Design the cover that shuts the electronics of a small servo from below and traps its lead. Datum: centre of the cover's outer face, z up into the servo, mm.

- Meets a 40.5 x 21 case with 1.2 corners at z 4.3. Two ribs of that case hang down to z 2.7, R9.25 about x = 10 and straight along the sides.
- Circuit board: R9.1 ends about x ±10, underside z 1.9. Below it are screw heads Ø2.8 down to z 1.1 at (5.5, ±6.4) and live pins down to z 1.3.
- An insulating sheet 0.1 thick lies inside.
- Four M2 screws at (±17.8, ±8.1), heads Ø4.3 x 1.2, clamp the whole case and may not stand below z 0.
- A soft lead sleeve leaves at the +x end, centred at z 2.7: neck 6 wide and 3.5 high when free, inner flange 7.6 wide and 1 thick. It must be gripped.
- 3,000 a year, dry use.

The height is spoken for almost to the last tenth, so the inside is cut in two steps. The upper one, with R9.3 ends, takes the ribs and the board down to z 1.7, 0.2 mm clear of the board. The lower one, with R8 ends, goes on to a 0.7 mm floor and leaves 0.3 mm between the board's screw heads and the sheet.

The ledge between the steps is there for the corners. The screw heads lie in reliefs 1.3 mm high that reach under the room, and the ledge roofs them with 0.4 mm of metal. A single deep room would break through.

At the lead's end a notch 6 mm wide starts at z 1.1. Closed, it is 3.2 mm high and squeezes the 3.5 mm neck by 0.3 mm. A wider pocket behind it takes the flange.

It is milled from 6061 bar, the inside and the sides first, then the bottom face, and anodised.

CAD program (build123d, mm):

```python
"""Bottom cover."""

from build123d import *

LENGTH = 40.5
WIDTH = 21
CORNER_R = 1.2
LOWER_SEAM = 4.3
SEAM_BREAK, FOOT_BREAK, LEAD_IN = 0.2, 0.3, 0.3
SCREW_PITCH = (35.6, 16.2)
SCREW_HOLE_D = 2.2
RELIEF_R, RELIEF_H = 2.5, 1.3
ROOM_R, ROOM_SPAN = 9.3, 20  # round ends, and the distance between their centres
FLOOR_T = 0.7
FLOOR_ROOM_R = 8
LEDGE_Z = 1.7
LEAD_Z = 2.7
SLEEVE_NECK = (6, 3.2)
FLANGE_ROOM = (3, 10.4)
FLANGE_ROOM_R = 1.25
UP = (Align.CENTER, Align.CENTER, Align.MIN)


def level(z):
    return Plane.XY.offset(z)


def case_outline():
    with BuildSketch() as outline:
        RectangleRounded(LENGTH, WIDTH, CORNER_R)
    return outline.sketch


def room_outline(r=ROOM_R):
    with BuildSketch() as outline:
        SlotCenterToCenter(ROOM_SPAN, 2 * r)
    return outline.sketch


def flange_room_outline():
    with BuildSketch() as room:
        with Locations((ROOM_SPAN / 2 + ROOM_R, 0)):
            RectangleRounded(*FLANGE_ROOM, FLANGE_ROOM_R, align=(Align.MAX, Align.CENTER))
    return room.sketch


def relief_outline():
    """The four corner reliefs that the screw heads lie in."""
    with BuildSketch() as reliefs:
        with Locations((SCREW_PITCH[0] / 2 - RELIEF_R, SCREW_PITCH[1] / 2 - RELIEF_R)):
            RectangleRounded(4 * RELIEF_R, 4 * RELIEF_R, RELIEF_R, align=Align.MIN)
        mirror(about=Plane.XZ)
        mirror(about=Plane.YZ)
    return reliefs.sketch


notch_z = LEAD_Z - SLEEVE_NECK[1] / 2
with BuildPart() as cover:
    extrude(case_outline(), LOWER_SEAM)
    chamfer(cover.edges().group_by(Axis.Z)[-1], SEAM_BREAK)
    chamfer(cover.edges().group_by(Axis.Z)[0], FOOT_BREAK)
    extrude(level(LEDGE_Z) * room_outline(), LOWER_SEAM - LEDGE_Z, mode=Mode.SUBTRACT)
    chamfer(cover.faces().sort_by(Axis.Z)[-1].inner_wires()[0].edges(), LEAD_IN)
    extrude(level(FLOOR_T) * room_outline(FLOOR_ROOM_R), LEDGE_Z - FLOOR_T, mode=Mode.SUBTRACT)
    extrude(level(notch_z) * flange_room_outline(), LOWER_SEAM - notch_z, mode=Mode.SUBTRACT)
    with Locations((LENGTH / 2, 0, notch_z)):  # notch for the strain relief
        Box(FLANGE_ROOM[0], SLEEVE_NECK[0], LOWER_SEAM, align=UP, mode=Mode.SUBTRACT)
    extrude(relief_outline(), RELIEF_H, mode=Mode.SUBTRACT)
    with GridLocations(*SCREW_PITCH, 2, 2):
        Cylinder(SCREW_HOLE_D / 2, LOWER_SEAM, align=UP, mode=Mode.SUBTRACT)

result = cover.part
```
